Inside a potted surge cartridge, this part takes the current from the rear face of a ceramic disc to a plug blade.

Measure from the centre of the disc's rear face.
- The disc is 34 mm square and 5 mm thick, with a silvered face for soldering. Flux must be able to escape.
- Behind it lies the case's flat floor. Whatever thickness this part takes there is lost to the parts in front of the disc, so keep it under 1 mm.
- The blade's flat leg faces the disc's lower edge, 18.9 mm below the centre. It runs from the rear face 5 mm forward and from 18.7 mm on one side to 9.3 mm on the other. The joint is welded near the 9.3 mm end, away from the blade's bend.
- Surge of 40 kA, 8/20 µs, about 22,000 A²s.
- Resin surrounds everything afterwards.
- Yearly need: 300,000.

With so little depth behind the disc, the electrode is copper sheet of 0.5 mm, stamped in a progressive die and tinned for soldering.

A plate 22 square with rounded corners lies on the silvered face. The 8 mm hole in its middle lets flux out.

The lead is 9 wide, so its section is 4.5 mm². An impulse of 22,000 A²s warms that by about 6 K, which the solder does not notice. It runs down behind the disc, past its edge, and bends square with an inside radius of 0.5. The bent end lies flat against the blade's leg and reaches 4.1 forward from the disc's rear face, which gives an open lap for resistance welding. The lead sits 4.8 to one side of the disc's centre, over the end of the leg. Between it and the disc's edge 1.4 stay free for resin.

CAD program (CadQuery, mm):

```python
"""Rear electrode. Its lead passes behind the disc and is welded to the lower blade's leg; all of it lies in the resin.

The centre of the disc's rear face is at x 7.1, y 32.7, z 0. Forward is -X, down is -Z, and the lead sits toward +Y.
"""

import cadquery as cq

PITCH = 18
HALF = PITCH / 2
PLAY = 0.2
CART_HALF = HALF - PLAY
CART_FLOOR = 1.2
CART_INSIDE = CART_HALF - CART_FLOOR
DISC_Y = 32.7
FOIL_T, FOIL_R = 0.5, 0.5
PLATE, PLATE_R, PLATE_HOLE = 22, 1.5, 8
BLADE_Y = 28
LEG_W = 28
LEG_Z = 18.9
JOINT_W = 9
JOINT_Y = BLADE_Y + (LEG_W - JOINT_W) / 2
LEAD_TIP = 3

plate = (
    cq.Workplane("YZ", origin=(CART_INSIDE, DISC_Y, 0))
    .rect(PLATE, PLATE)
    .extrude(-FOIL_T)
    .edges("|X")
    .fillet(PLATE_R)
    .faces(">X")
    .workplane(centerOption="CenterOfMass")
    .hole(PLATE_HOLE)  # lets the flux out
)

REAR_LEAD_TOP = PLATE_R - PLATE / 2
BEND_R = FOIL_R + FOIL_T  # outside of the bend

lead = (
    cq.Workplane("XZ", origin=(0, JOINT_Y, 0))
    .moveTo(CART_INSIDE, REAR_LEAD_TOP)
    .lineTo(CART_INSIDE, BEND_R - LEG_Z)
    .tangentArcPoint((CART_INSIDE - BEND_R, -LEG_Z), relative=False)
    .lineTo(LEAD_TIP, -LEG_Z)
    .lineTo(LEAD_TIP, FOIL_T - LEG_Z)
    .lineTo(CART_INSIDE - BEND_R, FOIL_T - LEG_Z)
    .tangentArcPoint((CART_INSIDE - FOIL_T, BEND_R - LEG_Z), relative=False)
    .lineTo(CART_INSIDE - FOIL_T, REAR_LEAD_TOP)
    .close()
    .extrude(JOINT_W / 2, both=True)
)

result = plate.union(lead)
```
